- Four lines of a robot arm (5, 6, 6 and 6.4 mm) run through the hollow input shaft of its roll reducer. The shaft turns at up to 2,500 rpm; the lines only twist, by 190° each way. Keep the two apart.
- Distances are from the reducer's output face, which has a 25 mm bore.
- Behind it: the shaft, 19 mm bore, from 2 to 57 mm; then a fixed bracket with a 21 mm hole, from 65 to 73 mm.
- In front: an 8 mm flange, screwed to the output and turning with it. It has a 30.1 mm recess, 3 mm deep, against the output face, and a 22 mm hole beyond.
- The lines lie in a square of 6.2 mm pitch. The outermost reaches 7.6 mm from the axis.
- No fastener fits in this space. Quantity: 1,500 a year.

The room is a ring between 7.6 mm, where the lines end, and 9.5 mm, where the fast shaft begins. A thin tube fills it: 16 mm inside and 18.4 mm outside. That leaves 0.4 mm to the lines, a 1.2 mm wall, and 0.3 mm to the shaft.

Acetal suits it because the lines may press the tube against the shaft, and acetal rubs on steel with little friction or wear. It also turns cleanly at this wall thickness.

The tube reaches 76 mm back, past the bracket, so the lines meet no edge of shaft or bracket. A collar of 30 × 3 mm lies in the flange's recess and is trapped when the flange is screwed on, so no screw is needed. A 21.8 mm nose lines the flange's hole, and there the bore opens to 18 mm.

The part in CadQuery (millimetres):

```python
"""Harness liner. The reducer's output face lies at z = 123, and the flange is toward +z."""

import cadquery as cq

HOLLOW_ID = 19
ROLL_OUT_X = 123
FORE_SEAT_X = 131
LINER_COLLAR, LINER_NOSE = (30, 3), 22

z0 = 47
chamfer = 0.3
collar_top = ROLL_OUT_X + LINER_COLLAR[1]

# radii outside and inside
tube, collar, nose = (HOLLOW_ID - 0.6) / 2, LINER_COLLAR[0] / 2, (LINER_NOSE - 0.2) / 2
bore, mouth = 16 / 2, 18 / 2

# (radius, height) along the outside, upward
outside = [
    (tube - chamfer, z0),
    (tube, z0 + chamfer),
    (tube, ROLL_OUT_X),
    (collar - chamfer, ROLL_OUT_X),
    (collar, ROLL_OUT_X + chamfer),
    (collar, collar_top - chamfer),
    (collar - chamfer, collar_top),
    (nose, collar_top),
    (nose, FORE_SEAT_X - chamfer),
    (nose - chamfer, FORE_SEAT_X),
]

# (radius, height) along the inside, downward
inside = [
    (mouth + chamfer, FORE_SEAT_X),
    (mouth, FORE_SEAT_X - chamfer),
    (mouth, collar_top),
    (bore + chamfer, collar_top),
    (bore, collar_top - chamfer),
    (bore, z0 + chamfer),
    (bore + chamfer, z0),
]

result = (
    cq.Workplane("XZ")
    .polyline(outside + inside)
    .close()
    .revolve(360, (0, 0), (0, 1))
)
```
